Where a drone's arm meets the rail that carries its motors, a joint must hold two carbon tubes at right angles and the landing leg below them. Take the crossing of the tube axes as origin (mm): the 22 mm rail runs through along y, the 25 mm arm starts at x 13 and runs along +x, and a bush 14 mm outside has to sit on the x axis between them, through a hole in the rail's wall, as the way for the leads. The leg has a 4.4 mm thick tongue in the xz plane with two M4 screws at x 27 and 48, z −22.5, and a shoulder at z −29; it pushes up 614 N on landing, about 42 mm out from the rail, and the tubes must find their own position in assembly, for 800 joints a year.

Three directions meet in a small solid, at a volume too low for a casting tool, so I mill it from 6061-T6.

The tubes are bonded. Clamp ears would add mass and screws out on the arm. Bores of 22.3 and 25.3 mm leave 0.15 mm all round for epoxy, and the arm's socket is 44 mm deep: π × 25 × 44 = 3,450 mm² of bond. Two 2 mm holes under the rail let its epoxy in at one and show it at the other.

A 13.98 mm bore on the arm's axis grips the bush, which then pins the rail. A 2.98 mm hole at x 37.5 holds a dowel that sets the arm's angle. So no jig is needed.

Below is an 18 mm wide fork with a 4.7 mm slot. The leg's shoulder bears on both cheeks, which spares the screws the 614 N. One cheek is tapped; the other has 8 mm holes that pass the heads.

The part in CadQuery (millimetres):

```python
"""T-joint. The rail runs along y, the arm along +x."""

import cadquery as cq

LEAD_IN = 0.4
RAIL_D = 22
ARM_D = 25
ARM_START = 13
DOWEL_SEAT = 2.98
BUSH_PRESS = 0.02
LEAD_BUSH = (12, 14, 7, 20)  # bore, outside, length, flange: pins a rail's wall in its T-joint, and lines the leads' way
TEE_D, TEE_LIP_D, TEE_RING_L, TEE_L = 29, 28, 34, 57
TEE_BOND = 0.3  # on the diameter, for the epoxy and the tube's tolerance
TEE_PIN_X, TEE_GLUE_D, TEE_GLUE_Y = 37.5, 2, 10  # the arm's dowel, which the leg traps; epoxy goes in by one hole until it shows at the other
FORK_W, FORK_PLAY, FORK_TOP, FORK_BOTTOM, FORK_BLEND = 18, 0.3, -16, -29, 6.5
FORK_SCREWS, FORK_SCREW_Z, FORK_HEAD_HOLE = (27, 48), -22.5, 8
LEG_TONGUE = 4.4

r = TEE_D / 2


def tee_socket():
    """The arm's socket with the leg's fork under it, seen along the arm."""
    start = cq.Workplane("YZ", origin=(r, 0, 0))
    fork = start.center(0, FORK_BOTTOM / 2).rect(FORK_W, -FORK_BOTTOM).extrude(TEE_L - r)
    return (
        start.circle(r)
        .extrude(TEE_L - r)
        .union(fork)
        .edges("|X")
        .filter(lambda e: FORK_BOTTOM + 1 < e.Center().z < -1)
        .fillet(FORK_BLEND)
    )


rail_socket = (
    cq.Workplane("XZ")
    .moveTo(0, r)
    .lineTo(r, r)
    .lineTo(r, -r)
    .lineTo(0, -r)
    .threePointArc((-r, 0), (0, r))
    .close()
    .extrude(r, both=True)
)
lip = cq.Workplane("XZ").circle(TEE_LIP_D / 2).extrude(TEE_RING_L / 2, both=True)
slot = cq.Workplane("XY").box(3 * TEE_L, LEG_TONGUE + FORK_PLAY, TEE_D).translate((0, -FORK_PLAY / 2, FORK_TOP - TEE_D / 2))
tee = tee_socket().union(rail_socket).union(lip).cut(slot)

for end in (
    cq.Workplane("XZ", origin=(0, -TEE_RING_L / 2, 0)),
    cq.Workplane("ZX", origin=(0, TEE_RING_L / 2, 0)),
):
    tee = tee.copyWorkplane(end).cskHole(RAIL_D + TEE_BOND, RAIL_D + TEE_BOND + 2 * LEAD_IN, 90, TEE_RING_L)

arm_end = cq.Workplane("YZ", origin=(TEE_L, 0, 0))
tee = (
    tee.copyWorkplane(arm_end)
    .cskHole(ARM_D + TEE_BOND, ARM_D + TEE_BOND + 2 * LEAD_IN, 90, TEE_L - ARM_START)
    .copyWorkplane(arm_end)
    .hole(LEAD_BUSH[1] - BUSH_PRESS, TEE_L)
)

dowel = cq.Workplane("XY").center(TEE_PIN_X, 0).circle(DOWEL_SEAT / 2).extrude(FORK_BOTTOM)
glue = cq.Workplane("XY").pushPoints([(0, TEE_GLUE_Y), (0, -TEE_GLUE_Y)]).circle(TEE_GLUE_D / 2).extrude(FORK_BOTTOM)
tee = tee.cut(dowel).cut(glue)

for d, way in ((FORK_HEAD_HOLE, 1), (4, -1)):  # the heads pass one cheek, and clamp the leg to the other, which is tapped
    screws = cq.Workplane("XZ").pushPoints([(x, FORK_SCREW_Z) for x in FORK_SCREWS]).circle(d / 2).extrude(way * FORK_W)
    tee = tee.cut(screws)

result = tee
```
